- The round nose of a building-kit toy car, 50,000 a year.
- It plugs into one 8 mm hole, 8.2 mm deep, in an upright bracket face. The hole's centre lies 10 mm below the disc's centre.
- The front wheels turn 28 mm to either side of the disc's centre.
- In other models it plugs across two 8 mm holes 20 mm apart, or sits on a cross axle 7.6 mm across with 1.8 mm ribs.
- A child fits and removes it by hand, with less than 60 N.
- It carries nothing else; the wheels reach 7.5 mm further forward and meet a wall first, but a chair leg can pass between them and strike the disc.

The two uses with holes settle the back: two stubs, 10 mm above and below the centre. On this car only the lower one is plugged in, so friction alone keeps the disc from turning about it.

A chair leg strikes it lightly: a 200 g car at 0.4 m/s brings 0.5 × 0.2 × 0.4² = 0.016 J, little for 1.5 mm of ABS. Low on the boss the blow passes straight into the bracket. Higher up or near the rim it can lever the stub out of its hole, and the child plugs the disc in again.

It is ABS, moulded in two plates and parted at the back of the disc. The disc is 26 mm across and 5.5 mm thick, hollowed from behind to leave 1.5 mm of rim and face. A boss of 13.4 mm stands 3 mm out in front and lengthens the seat for an axle.

The cross-shaped opening tapers with its draft. Its slots are 1.95 mm wide in front and about 1.77 mm at the back, so a 1.8 mm rib slides in and is gripped only at the end.

The stubs are tubes, 5.3 mm long with 5.4 mm bores, and 3.8 mm eyes continue them through the face. Each grips by two lands of 8.08 mm and is relieved between them, which keeps the push light. Four blind 2.2 mm holes core the boss between the arms of the cross.

CAD program (FreeCAD, mm):

```python
"""Nose disc. Its origin is the centre of the disc's back; on the car z points forward and y up."""

import math
import FreeCAD as App
import Part
from FreeCAD import Vector

GRID = 10
DRAFT = 0.6
HOLE = 8
SLOPE = math.tan(math.radians(DRAFT))
HOLE_LAND = 2.4
PEG = HOLE + 0.08
PEG_BORE = 5.4
PEG_LEAD = 0.4
STUB_LENGTH = 5.3  # the plain pegs of frames, rods and the nose disc
STUB_SIDE = (8.3, 0.25)  # diameter, off centre: two arcs relieve a stub, so that it grips by two lands and its tube gives between them
CROSS, CROSS_RIB = 7.6, 1.8  # the kit's cross axle
DISC, DISC_THICK, DISC_WALL = 26, 5.5, 1.5
DISC_BOSS, DISC_BOSS_HIGH = 13.4, 3
DISC_EYE, DISC_PRICK, DISC_PRICK_AT = 3.8, 2.2, 3.1

ORIGIN = Vector(0, 0, 0)
X = Vector(1, 0, 0)
Z = Vector(0, 0, 1)


def about(half):
    return -half, half


def drafted(diameter, height, at=ORIGIN):
    """A disc drawn out along z (down, if the height is negative), with walls that lean in as they go."""
    r, length = diameter / 2, abs(height)
    return Part.makeCone(r, r - length * SLOPE, length, at, Z * math.copysign(1, height))


def peg(across, x=0):
    """A solid peg that stands on z = 0 and reaches 0.3 below it."""
    r = across / 2
    root = Part.makeCone(r + (HOLE_LAND + 0.3) * SLOPE, r, HOLE_LAND + 0.3, Vector(x, 0, -0.3))
    shank = Part.makeCylinder(r, STUB_LENGTH - PEG_LEAD - HOLE_LAND, Vector(x, 0, HOLE_LAND))
    lead = Part.makeCone(r, r - PEG_LEAD, PEG_LEAD, Vector(x, 0, STUB_LENGTH - PEG_LEAD))
    return root.multiFuse([shank, lead])


def make_stub():
    """A peg without a slit, pointing down; its lands lie along y."""
    side = peg(*STUB_SIDE)
    stub = peg(PEG).common(side).common(side.rotated(ORIGIN, Z, 180))
    return stub.rotated(ORIGIN, X, 180)


def cross(z, across, rib):
    a, b = across / 2, rib / 2
    points = [(a, -b), (a, b), (b, b), (b, a), (-b, a), (-b, b),
              (-a, b), (-a, -b), (-b, -b), (-b, -a), (b, -a), (b, -b)]
    return Part.makePolygon([Vector(x, y, z) for x, y in points + points[:1]])


eyes = [(0, y) for y in about(GRID)]

disc = drafted(DISC, DISC_THICK)
rim = [e for e in disc.Edges if e.CenterOfMass.z > DISC_THICK - 0.01]
disc = disc.makeFillet(0.3, rim)
disc = disc.fuse(drafted(DISC_BOSS, DISC_BOSS_HIGH, Vector(0, 0, DISC_THICK)))

# The hollow is drawn with the eyes along x, then turned, so that the cones' seams fall outside it
depth = DISC_THICK - DISC_WALL
hollow = drafted(DISC - 2 * DISC_WALL, depth)
r = DISC_BOSS / 2 - 0.3
hollow = hollow.cut(Part.makeCone(r, r + depth * SLOPE, depth))
r = PEG / 2 + 0.3
for x in about(GRID):
    hollow = hollow.cut(Part.makeCone(r, r + depth * SLOPE, depth, Vector(x, 0, 0)))
disc = disc.cut(hollow.rotated(ORIGIN, Z, 90))

stub = make_stub()
for x, y in eyes:
    disc = disc.fuse(stub.translated(Vector(x, y, 0)))
    disc = disc.cut(drafted(PEG_BORE, STUB_LENGTH, Vector(x, y, -STUB_LENGTH)))

top = DISC_THICK + DISC_BOSS_HIGH
for x, y in eyes:
    disc = disc.cut(drafted(DISC_EYE, -DISC_THICK - 0.1, Vector(x, y, DISC_THICK)))
for x in about(DISC_PRICK_AT):
    for y in about(DISC_PRICK_AT):
        disc = disc.cut(drafted(DISC_PRICK, DISC_WALL - top, Vector(x, y, top)))

across, rib = CROSS + 0.6, CROSS_RIB + 0.15
lean = 2 * top * SLOPE
disc = disc.cut(Part.makeLoft([cross(top, across, rib), cross(0, across - lean, rib - lean)], True, True))

result = disc.removeSplitter()
Part.show(result)
```
